Main body of a handlebar clutch master cylinder, 400 a year. Datum: bore axis at the grip-side face; x inboard, y forwards, z up.

- Bar: 25.4 mm, along x at y -36, z 8. Two M10 x 1 taper screws from below wedge it. No joint may show.
- Piston: 43 mm long, 14 mm cups, 11 mm stroke, tail at x 8 at rest. Its waist spans x 18.5 to 31 at rest; the primary cup seals at x 37.5.
- Piston retainers: stop washer and 21 mm circlip, then a dust seal with a 1 mm web.
- Lever: on a 6 x 28 mm pin at x -13.5, y 22.5; hub 12.9 mm high; swings 28°; its tail rests at y 23. No pin head on top.
- Hose: 3/8-24 UNF banjo bolt, 10 mm reach, inboard end.
- Above: 20 mL of DOT 4 under a screwed lid. Below: a switch housing on two M4 screws.
- Pressure 80 bar, to be designed for 100; rod force 1,235 N.
- Reaches up to 90 mm inboard; mirror-bright in road salt.

Tank, cylinder, fork and bar ring are one piece of 6061-T6, milled from a block, so no joint shows and none can leak. At 400 a year that avoids casting tools. It is polished and chromed with the working faces masked, and the bore is honed.

- **Ring:** 6.7 mm of wall behind and above a 25.6 mm hole. Each screw hole breaks into the front wall, and the plain 9 mm bore above its thread backs the taper nose.
- **Ports:** the 2.5 mm feed port at x 29.5 opens into the piston's waist. The 0.7 mm port at x 38.8 lies just ahead of the primary cup.
- **Walls:** 5 mm between bore and tank, and 3.2 mm above the outlet's thread. Hoop stress at 100 bar is about 2 x 10 = 20 MPa.
- **Outlet:** 4 mm above the bore's axis, to let air out.
- **Fork:** a 13.2 mm slot. The pin's hole is blind from below, and a ledge stops the lever's tail.
- **Drain:** a 2 mm hole lets the room behind the piston breathe downwards.
- **Tank:** 57 x 29 x 20 mm, 32 mL.

The part in CadQuery (millimetres):

```python
"""Body. Its origin is on the underside, 16 mm below the brief's datum on the bore axis."""

from math import radians, tan
import cadquery as cq

CHAMFER = 0.5
M4_TAP = 9
M4_DRILL = (3.3, 10.5)
TANK_L, TANK_W, TANK_H = 79, 35, 48
EDGE_R, BLEND_R = 2.5, 4
BAR_D, BAR_Y, BAR_Z = 25.4, -36, 24  # 1 inch handlebar
BAR_HOLE, RING_R, RING_L = BAR_D + 0.2, 19.5, 30
PIVOT_X, PIVOT_Y, EAR_R, EAR_TOP = -13.5, 22.5, 7.5, 35
AXIS_Z, SLOT_W = 16, 13.2
LUG_END, LUG_R = 22, 8
STOP_Y, STOP_L, STOP_R = PIVOT_Y + 0.5, 6.5, 12.5  # a ledge in the lug's front stops the lever's tail
WELL_L, WELL_W, WELL_R, WELL_FLOOR = 57, 29, 8.5, 28
MOUTH_D = 21
MOUTH_DEPTH = 8.3  # leaves play behind the stop washer, so that the circlip enters its groove
BORE = 14
BORE_END = 62
PILOT_D = 13.5
PILOT_L = 1
CLIP_X = 5.5
GROOVE_D = 22
GROOVE_W = 1.1
DRAIN_D = 2  # the room behind the piston breathes and drains downward, from the circlip's groove
PORTS = [(29.5, 2.5), (38.8, 0.7)]  # x and diameter of the feed and the compensating port
OUTLET_D = 9.525
OUTLET_TAP = 13.5
OUTLET_DRILL = (8.5, 15.2)
OUTLET_Z, OUTLET_PORT, OUTLET_LEAD_D = AXIS_Z + 4, 5, 9  # high in the bore, so that air leaves
SPOT_D, SPOT_DEPTH = 18, 0.3  # seat of the banjo washer
LOCK_XS = (7.5, RING_L - 7.5)
LOCK_Y = -21.25
LOCK_D = 10
LOCK_DRILL = (9, 23)
LOCK_TAP = 14
LID_SCREW_X = 34.25
PIN_HOLE = 6.03
PIN_REAM = 31
PIN_DRILL = (5.8, 32)
PIN_SEAT_D, PIN_SEAT_DEPTH = 8, 2.4
PIN_CLIP_Z = 1.2
PIN_GROOVE_D = 8.4
PIN_GROOVE_W = 0.9
WIPER_X = 2.5
BOX_L = 49.5
BOX_SCREWS = [(BOX_L / 2 + k * 12.5, -12) for k in (-1, 1)]


def nearest(body, *points):
    """The edges of a body whose centres are nearest to the points."""
    return body.newObject([body.edges(cq.selectors.NearestToPointSelector(p)).val() for p in points])


def turned(place, *points):
    """Solids of revolution about the normal at each point of a workplane, from (radius, z) points."""
    tool = cq.Workplane("XZ").polyline(points).close().revolve(360, (0, 0, 0), (0, 1, 0)).val()
    return place.eachpoint(lambda loc: tool.moved(loc), True)


def tapped(place, d, depth, drill, point=140):
    """Threaded holes along the normal of a workplane, with a drill's point of that angle."""
    r, end = drill[0] / 2, drill[1]
    tip = r / tan(radians(point / 2)) if point else 0
    return turned(place, (0, 0), (d / 2, 0), (d / 2, depth), (r, depth), (r, end), (0, end + tip))


def countersink(place, d):
    return turned(place, (0, 0), (d / 2 + CHAMFER, 0), (d / 2, CHAMFER), (0, CHAMFER))


def lug(z, height):
    return (
        cq.Workplane(origin=(0, 0, z))
        .moveTo(PIVOT_X, PIVOT_Y - EAR_R)
        .lineTo(LUG_END, PIVOT_Y - EAR_R)
        .lineTo(LUG_END, PIVOT_Y + EAR_R - LUG_R)
        .tangentArcPoint((LUG_END - LUG_R, PIVOT_Y + EAR_R), relative=False)
        .lineTo(PIVOT_X, PIVOT_Y + EAR_R)
        .tangentArcPoint((PIVOT_X, PIVOT_Y - EAR_R), relative=False)
        .close()
        .extrude(height)
    )


def body_form():
    """Tank, bar ring and fork lug, blended into one; upper and lower half meet at the bar's axis."""
    side, rear, top = TANK_W / 2, BAR_Y - RING_R, BAR_Z + RING_R

    upper = (
        cq.Workplane("YZ")
        .moveTo(0, BAR_Z)
        .lineTo(0, top)
        .lineTo(BAR_Y, top)
        .tangentArcPoint((rear, BAR_Z), relative=False)
        .close()
        .extrude(RING_L)
    )
    upper = nearest(upper, (RING_L, BAR_Y / 2, top)).fillet(EDGE_R)
    tank = cq.Workplane(origin=(0, 0, BAR_Z)).box(
        TANK_L, TANK_W, TANK_H - BAR_Z, centered=(False, True, False)
    )
    middle = (BAR_Z + TANK_H) / 2
    tank = nearest(tank, (TANK_L, side, middle), (TANK_L, -side, middle), (0, side, middle)).fillet(EDGE_R)
    upper = upper.union(tank)
    upper = nearest(upper, (RING_L / 2, -side, top)).fillet(BLEND_R)
    upper = nearest(upper, (0, BAR_Y, top)).fillet(EDGE_R)
    upper = upper.union(lug(BAR_Z, EAR_TOP - BAR_Z).faces(">Z").edges().fillet(EDGE_R))
    upper = nearest(upper, (LUG_END / 2, side, EAR_TOP)).fillet(BLEND_R)

    ring = (
        cq.Workplane("YZ")
        .lineTo(rear + BAR_Z, 0)
        .tangentArcPoint((rear, BAR_Z), relative=False)
        .lineTo(0, BAR_Z)
        .close()
        .extrude(RING_L)
    )
    lower = (
        cq.Workplane()
        .box(TANK_L, TANK_W, BAR_Z, centered=(False, True, False))
        .union(ring)
        .union(lug(0, BAR_Z))
    )
    middle = BAR_Z / 2
    lower = nearest(lower, (TANK_L, side, middle), (TANK_L, -side, middle)).fillet(EDGE_R)
    lower = nearest(
        lower, (0, PIVOT_Y - EAR_R, middle), (LUG_END, side, middle), (RING_L, -side, middle)
    ).fillet(BLEND_R)
    lower = nearest(lower, (0, 0, 0)).fillet(EDGE_R)
    return upper.union(lower)


body = body_form()

# fork
body = body.cut(
    cq.Workplane(origin=(-2 * EAR_R, PIVOT_Y, AXIS_Z)).box(4 * EAR_R, 4 * EAR_R, SLOT_W)
)
# ledge
body = body.cut(
    cq.Workplane(origin=(STOP_L / 2, STOP_Y + STOP_R, AXIS_Z))
    .slot2D(STOP_L + 2 * STOP_R, 2 * STOP_R)
    .extrude(SLOT_W / 2, both=True)
)

pivot = cq.Workplane(origin=(PIVOT_X, PIVOT_Y, 0))
body = (
    body.cut(pivot.circle(PIN_SEAT_D / 2).extrude(PIN_SEAT_DEPTH))
    .cut(pivot.workplane(offset=PIN_CLIP_Z).circle(PIN_GROOVE_D / 2).extrude(PIN_GROOVE_W))
    .cut(pivot.circle(PIN_HOLE / 2).extrude(PIN_REAM))
    .cut(pivot.circle(PIN_DRILL[0] / 2).extrude(PIN_DRILL[1]))
)

# reservoir
body = body.cut(
    cq.Workplane(origin=(TANK_L / 2, 0, WELL_FLOOR))
    .box(WELL_L, WELL_W, TANK_H - WELL_FLOOR, centered=(True, True, False))
    .edges("|Z")
    .fillet(WELL_R)
)
lid_screws = cq.Workplane("YX", origin=(TANK_L / 2, 0, TANK_H)).pushPoints(
    [(0, -LID_SCREW_X), (0, LID_SCREW_X)]
)
body = body.cut(tapped(lid_screws, 4, M4_TAP, M4_DRILL))

cylinder = cq.Workplane("YZ", origin=(0, 0, AXIS_Z))
body = body.cut(cylinder.circle(MOUTH_D / 2).extrude(MOUTH_DEPTH)).cut(countersink(cylinder, MOUTH_D))
for x in (WIPER_X, CLIP_X):
    body = body.cut(cylinder.workplane(offset=x).circle(GROOVE_D / 2).extrude(GROOVE_W))
body = (
    body.cut(countersink(cylinder.workplane(offset=MOUTH_DEPTH), BORE))
    .cut(cylinder.circle(BORE / 2).extrude(BORE_END - PILOT_L))
    .cut(cylinder.circle(PILOT_D / 2).extrude(BORE_END))
    .cut(cq.Workplane(origin=(CLIP_X, 0, 0)).circle(DRAIN_D / 2).extrude(AXIS_Z))
)
for x, d in PORTS:
    body = body.cut(cq.Workplane(origin=(x, 0, AXIS_Z)).circle(d / 2).extrude(WELL_FLOOR - AXIS_Z))

outlet = cq.Workplane("ZY", origin=(TANK_L, 0, OUTLET_Z))
body = (
    body.cut(outlet.circle(SPOT_D / 2).extrude(SPOT_DEPTH))
    .cut(countersink(outlet.workplane(offset=SPOT_DEPTH), OUTLET_LEAD_D))
    .cut(tapped(outlet, OUTLET_D, OUTLET_TAP, OUTLET_DRILL, 0))
    .cut(outlet.circle(OUTLET_PORT / 2).extrude(TANK_L - BORE_END))
)

bar = cq.Workplane("YZ", origin=(0, BAR_Y, BAR_Z))
body = (
    body.cut(bar.circle(BAR_HOLE / 2).extrude(RING_L))
    .cut(countersink(bar, BAR_HOLE))
    .cut(countersink(cq.Workplane("ZY", origin=(RING_L, BAR_Y, BAR_Z)), BAR_HOLE))
)

locks = cq.Workplane().pushPoints([(x, LOCK_Y) for x in LOCK_XS])
body = body.cut(tapped(locks, LOCK_D, LOCK_TAP, LOCK_DRILL, 118))
body = body.cut(tapped(cq.Workplane().pushPoints(BOX_SCREWS), 4, M4_TAP, M4_DRILL))

result = body
```
